In a hollow robot joint, wires and an air hose pass through the middle of a motor that spins at up to 3,200 rpm. They need a smooth lining that turns with the slow output and also drives the output's encoder disc. Distances are from the reducer's output face.

- Reducer output: a 36.4 mm recess, 3 mm deep, then a 32 mm bore to 29 mm.
- Spinning motor shaft: 34 mm bore, from 58 to 204 mm.
- Encoder disc: 32 mm bore, from 205 to 214.5 mm, held by a set screw. Its own bearing carries this end.
- A circuit board starts at 222 mm.
- Inside: a wire bundle 17 mm across beside an 8 mm hose, threaded through at assembly.
- Load: only the drag of encoder and V-ring.
- Grease at the reducer end, kept in by a V-ring for a 32 mm shaft, which is stretched on at 50 to 56 mm.
- Yearly need: 400.

Everything inside shares what the 34 mm shaft bore leaves, so the wall must be thin and the tube straight. I turn it from 304 stainless tube, supported on a centre. It needs no coating that would upset the fits.

The outside is 31.96 mm. That slides into both 32 mm bores and clears the spinning shaft by 1 mm all round. The bore is 28 mm, 3 mm more than bundle and hose side by side. A 2 mm wall is ample for the encoder's drag.

A collar 36 mm across and 2.8 mm thick drops into the reducer's recess. It sets the tube's position and ends 0.2 mm below the output face, so it can't hold off whatever is bolted there. Retaining compound over the 26 mm of bore behind it does the fixing. The far end passes the encoder disc by 1 mm. Both mouths of the bore are chamfered for the wires.

The model, in build123d:

```python
"""Large cable tube. The reducer's output face lies at z = 8, and z runs from there toward the encoder."""

import math
from dataclasses import dataclass, replace
from build123d import *

CAP_HEAD = {3: 5.5, 4: 7, 5: 8.5, 6: 10, 8: 13, 10: 16, 12: 18}  # ISO 4762
SLIDE = 0.01  # off the radius of a journal that centres a hub
LEAD = 0.5  # lead-in chamfer
BAND_SEAT = 1
REAR_WALL = 11
BOARD_T = 2
PLATE_WEB = 5
FRONT_ROOM = 1.5
REAR_ROOM = 1
DISC_T = 4.5
DISC_Z = 0.5
READ_GAP = 1
READER_T = 4
READER_Z = DISC_Z + DISC_T + READ_GAP
ENCODER_T = READER_Z + READER_T + READ_GAP + DISC_T
COLLAR_GRIP = 5
COLLAR_LIP = 1.5


@dataclass(frozen=True)
class Frame:
    """A motor frame with what sits on its shaft; diameters"""
    series: int  # names its bearing plate and driver board
    stator: float
    kit: int  # the frame whose bearings, seal and encoder it takes
    air_gap: float
    rotor_bore: float
    end_turns: float  # length of the windings beyond the stack
    lead_slot: float  # the leads lie in it while the drive passes the housing's bore
    bearing: tuple  # bore, outside
    plate: tuple  # front bearing plate: outside, length of its rim
    journal: float  # of wave generator and brake hub
    key: tuple  # width, depth in the shaft
    groove: tuple  # DIN 471: diameter, width
    circlip: tuple  # DIN 471: thickness, width of its back, height and width of a lug, plier hole
    shaft_bore: float
    tube: tuple  # cable tube: bore, outside
    disc: tuple  # encoder discs: seat on the rotor shaft, outside
    carrier: float
    brake: float
    brake_circle: float
    post_circle: float
    board: tuple  # outside, centre hole, shift away from the neck


FRAME_115 = Frame(series=115, stator=115, kit=115, air_gap=86, rotor_bore=54, end_turns=6, lead_slot=12, bearing=(50, 65), plate=(118, 10), journal=45, key=(4, 2.5),
                  groove=(42.5, 1.85), circlip=(1.75, 4.7, 6.7, 5, 2.5),
                  shaft_bore=34, tube=(28, 32), disc=(40, 64), carrier=124, brake=100, brake_circle=90, post_circle=112, board=(132, 36, 4))
FRAME_140 = replace(FRAME_115, series=140, stator=146, air_gap=112, end_turns=7, lead_slot=16, plate=(149, 10), carrier=154, post_circle=140, board=(168, 36, 10))


@dataclass(frozen=True)
class Joint:
    """One size of joint. z runs from the output end to the cap; the neck points along x, and the housing swells toward -x."""
    radius: float
    wall: float
    swell: float
    step_z: float  # where the swelling begins
    neck_z: float
    neck_r: float
    neck_end: float
    top: float
    crown: float  # radius of the cap's edge
    seam: tuple  # (x, z) at both ends of the slant between cap and housing
    socket_wall: float
    spigot_wall: float
    radial: tuple  # screws of the neck: thread, count, length
    seal: tuple  # the lip seal's bore and outside
    skirt: float  # bore round the reducer
    ring: tuple  # seat of the drive: bore, length
    reducer: tuple  # diameters of flange, body, output and teeth
    levels: tuple  # z of the output face, both faces of the flange, the seat and the reducer's back
    hub_w: float  # from the output face to the back of the flexspline's hub
    case_screws: tuple  # thread, count, length, circle
    output_screws: tuple  # the same
    frame: Frame
    stack: float
    brake_t: float
    posts: tuple  # lengths under and over the board
    dimples: tuple = (0, 120, 240)  # angles of the recesses in the cap's rim
    rollers: tuple = ()  # a crossed roller bearing of its own, where the reducer has none: bore, outside, width, pitch circle, roller

    band_w = property(lambda j: j.neck_end - j.radius - 2)
    band_r = property(lambda j: j.neck_r - BAND_SEAT)
    socket_r = property(lambda j: j.band_r - j.socket_wall)
    land = property(lambda j: j.seal[0])
    seal_r = property(lambda j: j.seal[1] / 2)
    race_zs = property(lambda j: (j.out_z + PILOT, j.out_z + PILOT + j.rollers[2]))
    abutments = property(lambda j: (j.rollers[0] + round(1.4 * j.rollers[4]), j.seal[1] - 3))  # diameters to which its rings are backed
    head_z = property(lambda j: CUP_WELL[1] if j.rollers else j.levels[1])  # under the heads of the reducer's screws
    recess_r = property(lambda j: (j.output_screws[3] + CAP_HEAD[j.output_screws[0]]) / 2 + 2)  # round the heads of the output's screws
    dowel_circle = property(lambda j: j.output_screws[3] - 3 * j.output_screws[0])
    out_z = property(lambda j: j.levels[0])
    seat_z = property(lambda j: j.levels[3])
    back_z = property(lambda j: j.levels[4])
    cam_zs = property(lambda j: (j.back_z - 20, j.back_z - 4))  # of the wave generator
    groove_z = property(lambda j: j.cam_zs[0] - j.frame.groove[1])
    collar_z = property(lambda j: j.groove_z - COLLAR_GRIP - COLLAR_LIP)
    ring_z = property(lambda j: j.seat_z + j.ring[1])
    case_thread = property(lambda j: j.case_screws[2] - (j.seat_z - j.head_z) + 2)
    front_z = property(lambda j: j.back_z + 0.5 + PLATE_WEB)  # floor of the bearing plate
    stack_z = property(lambda j: j.front_z + FRONT_ROOM + j.frame.end_turns)
    stack_end = property(lambda j: j.stack_z + j.stack)
    wall_z = property(lambda j: j.stack_end + j.frame.end_turns + REAR_ROOM)
    lead_z = property(lambda j: j.stack_end + j.frame.end_turns)
    brake_z = property(lambda j: j.wall_z + REAR_WALL)
    encoder_z = property(lambda j: j.brake_z + j.brake_t)
    board_z = property(lambda j: j.brake_z + j.posts[0])
    post_top = property(lambda j: j.board_z + BOARD_T + j.posts[1])
    saddle_z = property(lambda j: min(j.board_z + 48, j.post_top - 5))
    key_levels = property(lambda j: (j.back_z - 12, j.brake_z + 6))


LARGE = Joint(radius=102, wall=6, swell=34, step_z=60, neck_z=129, neck_r=101, neck_end=124, top=300, crown=14, seam=((40, 238), (-115, 158)),
              socket_wall=7, spigot_wall=10, radial=(6, 16, 16), seal=(145, 165), skirt=198, ring=(158, 20), reducer=(197, 150, 120, 127), rollers=(120, 180, 25, 148.5, 9.5),
              levels=(8, 38, 44, 50, 92), hub_w=29, case_screws=(5, 32, 55, 188.5), output_screws=(10, 16, 25, 102), frame=FRAME_140, stack=55, brake_t=27, posts=(50, 55))
CUP_WELL = (10, 6)  # notch for a screw's head in a bearing cup: diameter, depth
PILOT = 2  # depth of the recess that centres on a reducer's output


def broken(points):
    """An outline in which a corner (a, b, c) is chamfered by c."""
    result = []
    for k, point in enumerate(points):
        if len(point) == 2:
            result.append(point)
            continue
        for other in (points[k - 1], points[(k + 1) % len(points)]):
            share = point[2] / math.dist(point[:2], other[:2])
            result.append((point[0] + (other[0] - point[0]) * share, point[1] + (other[1] - point[1]) * share))
    return result


def outline(points, plane=Plane.XZ):
    with BuildSketch(plane) as sketch:
        with BuildLine():
            Polyline(*broken(points), close=True)
        make_face()
    return sketch.sketch


def turned(points):
    """A solid about z from its half section (radius, z)."""
    with BuildPart() as body:
        revolve(outline(points), Axis.Z)
    return body.part


def from_section(outside, inside):
    return turned(outside + inside[::-1])


def cable_tube_section(j):
    """Turns with the output: it shields the wires from the rotor and carries the output's encoder disc"""
    bore, outside, end = j.frame.tube[0] / 2, j.frame.tube[1] / 2 - 2 * SLIDE, j.encoder_z + ENCODER_T + 1
    return [(outside + 2, j.out_z + 0.2), (outside + 2, j.out_z + 3), (outside, j.out_z + 3), (outside, end, 0.3)], [(bore, j.out_z + 0.2, 1), (bore, end, LEAD)]


result = from_section(*cable_tube_section(LARGE))
```
